This is the fixed frame of one-hand locking clamp pliers. Datum: the jaw pivot; x runs rearward, y toward the handle's back.

- Pivot: 7 mm rivet at (0, 0), through an 8 mm thick moving jaw; 8.8 kN.
- Fixed jaw: an 8.45 mm thick tang enters through the back, from x = -26 to 4.5, copper-brazed to the handle, with a flush 6 mm rivet at (-15.5, 7.5).
- Toggle link: 5 mm plate, coming in from the side opposite the back. Its R6.7 tail slides along y = 1.5 from x = 83 to 120. A 6 mm peg on the tail reaches 5 mm from mid-plane on one side; the tail must not drop out.
- Screw: M10 × 1.5 on y = 1.5, from the rear; 7.1 kN rearward.
- The tail also presses the back, with 2.9 kN at x = 83 falling to 1.8 kN at x = 120.
- A spring hook of 1.1 mm wire pulls forward with 47 N at (68.7, 6).
- Damp, weld spatter. 100,000 a year.

One pressed channel can hold the pivot on both sides, guide the tail and take the screw. I use 2.5 mm 16MnCr5 sheet: soft enough to fold tightly, then case hardened after brazing, with the thread kept soft, and nickel plated.

The cheeks stand 8.5 mm apart at the jaws. The channel is deepest there and still about 21 mm deep at x = 40, where the tail's side thrust gives up to some 145 N·m: about 2 kN acting 73 mm further back.

Rearward it widens to 10.5 mm inside, to take the peg. The edges turn in and leave a 5.5 mm slot: the link passes, the peg does not. The back's inner face lies 0.2 mm off the tail, so it takes the side thrust directly.

The end closes to a collar 13.5 mm across and 11 mm long, brazed along its seam and tapped. The 2.5 mm sheet then leaves the 8.5 mm bore that M10 × 1.5 needs; a collar 14 mm across would leave 9 mm, 0.5 mm too wide for a full thread. A 3 mm wide tab, lanced from the back at 45°, holds the spring without another piece.

The part in CadQuery (millimetres):

```python
"""Fixed handle."""

import cadquery as cq

JAW_T = 8
SIDE_PLAY, BRAZE_GAP = 0.25, 0.025  # on each side
FIXED_T = JAW_T + 2 * (SIDE_PLAY - BRAZE_GAP)  # the tang keeps the riveted cheeks off the moving jaw
TANG_AT = (-15.5, 7.5)
FIXED_SHEET = 2.5
LINK_T = 5
CHEEK = JAW_T / 2 + SIDE_PLAY + FIXED_SHEET
FIXED_R = 2.5 * FIXED_SHEET
JAW_SLOT, LINK_SLOT = FIXED_T + BRAZE_GAP, LINK_T + 2 * SIDE_PLAY  # in the back, and between the turned-in edges
SCREW_Y, NECK_X, NECK_R = 1.5, 121, 7.25
COLLAR_X, COLLAR_D, COLLAR_L, COLLAR_R = 126, 13.5, 11, 0.8  # the sheet closes to an 8.5 bore for the tap
BACK_Y, WIDE = 10.9, 7.75
TUBE = (BACK_Y, WIDE, FIXED_R, -7)
FIXED_RUNS = [[(x, y, CHEEK, FIXED_R) for x, y in ((-28, 16.5), (-14, 17.5), (-2, 17), (12, 15.5))],
              [(x, y, half, FIXED_R) for x, y, half in ((12, 15.5, CHEEK), (22, 14, 7), (32, 12.7, 7.4), (42, 11.6, WIDE), (55, 11, WIDE), (70, BACK_Y, WIDE))],
              [(x, BACK_Y, WIDE, FIXED_R, edge) for x, edge in ((70, -14.5), (73, -10.5), (76, -8), (81, TUBE[-1]))],
              [(81, *TUBE), (NECK_X, *TUBE)],
              [(NECK_X, *TUBE), (124, 10.3, 7.6, 6.6, -6.5), (COLLAR_X, SCREW_Y + NECK_R, NECK_R, 7, SCREW_Y - NECK_R)]]
FIXED_SIDE = [(-27, 20, 0), (-23, -4, 40), (-15, -20, 13), (21, -11.5, 120), (52, -7.5, 150), (140, -7.5, 0), (140, 20, 0)]
JAW_SLOT_END = 4.6
TAB_AT, TAB_L, TAB_W, TAB_ANGLE = (62, BACK_Y), 8.5, 3, 45  # spring tab lanced from the back
THREAD = 10
JAW_RIVET = (7, 10, 2.2, 2 * CHEEK)
TANG_D, TANG_HEAD = 6, 8
SEAT_PLAY = 0.1


def outline(corners):
    """A block with the side outline, its corners rounded."""
    block = cq.Workplane(origin=(0, 0, -10)).polyline([c[:2] for c in corners]).close().extrude(20)
    for x, y, radius in corners:
        if radius:
            block = block.edges(cq.selectors.NearestToPointSelector((x, y, 0))).fillet(radius)
    return block


def trough(run, wall=0):
    """The solid within a channel's outer face or, with wall, its inner face. It opens toward -y."""
    sections = []
    for x, back, half, radius, *edge in run:
        far = edge[0] if edge else -30
        section = (
            cq.Workplane("YZ", origin=(x, (back + far) / 2, 0))
            .rect(back - far - 2 * wall, 2 * (half - wall))
            .val()
        )
        sections.append(section.fillet2D(radius - wall, section.Vertices()))
    return cq.Workplane(obj=cq.Solid.makeLoft(sections))


def channel(runs, wall, side):
    """A pressed channel of one thickness, trimmed to its side outline."""
    body = cq.Workplane()
    for run in runs:
        body = body.union(trough(run).cut(trough(run, wall)))
    return body.intersect(outline(side))


def spring_tab():
    return (
        cq.Workplane(origin=(*TAB_AT, 0))
        .transformed(rotate=(0, 0, -TAB_ANGLE))
        .center(TAB_L / 2, -FIXED_SHEET / 2)
        .box(TAB_L, FIXED_SHEET, TAB_W)
    )


def tang_hole():
    """The tang rivet's hole, countersunk at 90 degrees in both cheeks."""
    hole_r, head_r = (TANG_D + SEAT_PLAY) / 2, TANG_HEAD / 2
    seat = CHEEK - (head_r - hole_r)
    return (
        cq.Workplane("XZ", origin=(*TANG_AT, 0))
        .polyline([(0, -10), (head_r, -10), (head_r, -CHEEK), (hole_r, -seat),
                   (hole_r, seat), (head_r, CHEEK), (head_r, 10), (0, 10)])
        .close()
        .revolve(360, (0, 0, 0), (0, 1, 0))
    )


def fixed_channel(runs, side):
    jaw_slot = cq.Workplane(origin=(JAW_SLOT_END - 20, 15, 0)).box(40, 16, JAW_SLOT)
    tab_slot = cq.Workplane(origin=(TAB_AT[0] + TAB_L / 2, TAB_AT[1], 0)).box(TAB_L, 3 * FIXED_SHEET, TAB_W)
    rivet_hole = cq.Workplane(origin=(0, 0, -10)).circle((JAW_RIVET[0] + SEAT_PLAY) / 2).extrude(20)
    return (
        channel(runs, FIXED_SHEET, side)
        .cut(jaw_slot)
        .cut(tab_slot)
        .union(spring_tab())
        .cut(rivet_hole)
        .cut(tang_hole())
    )


link_slot = cq.Workplane(origin=(COLLAR_X - 30, -6, 0)).box(60, 10, LINK_SLOT)
collar = (
    cq.Workplane("YZ", origin=(COLLAR_X, SCREW_Y, 0))
    .circle(COLLAR_D / 2)
    .extrude(COLLAR_L)
    .edges(">X")
    .fillet(COLLAR_R)
)
thread = (
    cq.Workplane("YZ", origin=(NECK_X, SCREW_Y, 0))
    .circle(THREAD / 2)
    .extrude(COLLAR_X + COLLAR_L - NECK_X)
)

result = fixed_channel(FIXED_RUNS, FIXED_SIDE).cut(link_slot).union(collar).cut(thread)
```
